Please join two shafts in a robot's wrist. They lie on one line, end to end, 0.5 mm apart.

The bevel pinion's shaft is 12.02 mm in diameter and stands 22.2 mm out of its bearing housing. The gearhead's shaft is 11.98 mm and stands 24.5 mm out of its case. Each has a round-ended key, 4 mm wide and 20 mm long, that stands 1.5 mm proud. All this happens in a 21 mm bore, with 47.2 mm between housing and case.

The torque peaks at 20 N m and changes direction all the time, at up to 200 rpm. Any play is felt at the tool. The pinion side is put together on the bench; the gearhead is then pushed in blind from the other side, so there's no reaching a clamping screw. One per robot, 200 robots a year.

With a 21 mm bore and no access, a clamping coupling is out. A plain keyed sleeve fits: 20 mm outside, 12 mm inside, 45.5 mm long. It leaves half a millimetre round it and 1.7 mm along the shafts, and covers about 22 mm of each.

The torque is small for the tube, about 15 MPa in torsion. The keyway sets the material. It is cut 1.7 mm deep, which leaves 2.3 mm of wall, and the key's flank bears on only 1.5 mm of height: 20 N m is about 3 kN there, some 125 MPa on 16 mm of length. 42CrMo4 takes that in both directions.

The bore is reamed to one size from end to end, so both shafts share one centre line. It goes on the pinion's shaft with a light press and slides over the gearhead's with a hair of room, which a bonding compound fills against play. One keyway runs right through, which lets a single broach pass cut it and lines up both keys. Chamfered ends help the blind push.

The part in OpenSCAD (millimetres):

```openscad
// Gearhead coupling.

$fn = 96;

LEAD_IN = 0.5;
THRUST_BEARING = [12, 21, 18];
TILT_COUPLING = [20, 45.5];
GEARHEAD_KEY = [4, 1.5];

eps = 0.01;

function keyway_reach(bore, key) = bore / 2 + key[1] + 0.2;

// A turned sleeve with its outer and bore edges chamfered.
module sleeve(d, bore, length, lead = LEAD_IN) {
    rotate_extrude()
        polygon([
            [d / 2 - lead, 0],
            [d / 2, lead],
            [d / 2, length - lead],
            [d / 2 - lead, length],
            [bore / 2 + lead, length],
            [bore / 2, length - lead],
            [bore / 2, lead],
            [bore / 2 + lead, 0]
        ]);
}

module keyway(bore, key, z0, z1) {
    translate([0, -key[0] / 2, z0 - eps])
        cube([keyway_reach(bore, key), key[0], z1 - z0 + 2 * eps]);
}

difference() {
    sleeve(TILT_COUPLING[0], THRUST_BEARING[0], TILT_COUPLING[1]);
    keyway(THRUST_BEARING[0], GEARHEAD_KEY, 0, TILT_COUPLING[1]);
}
```
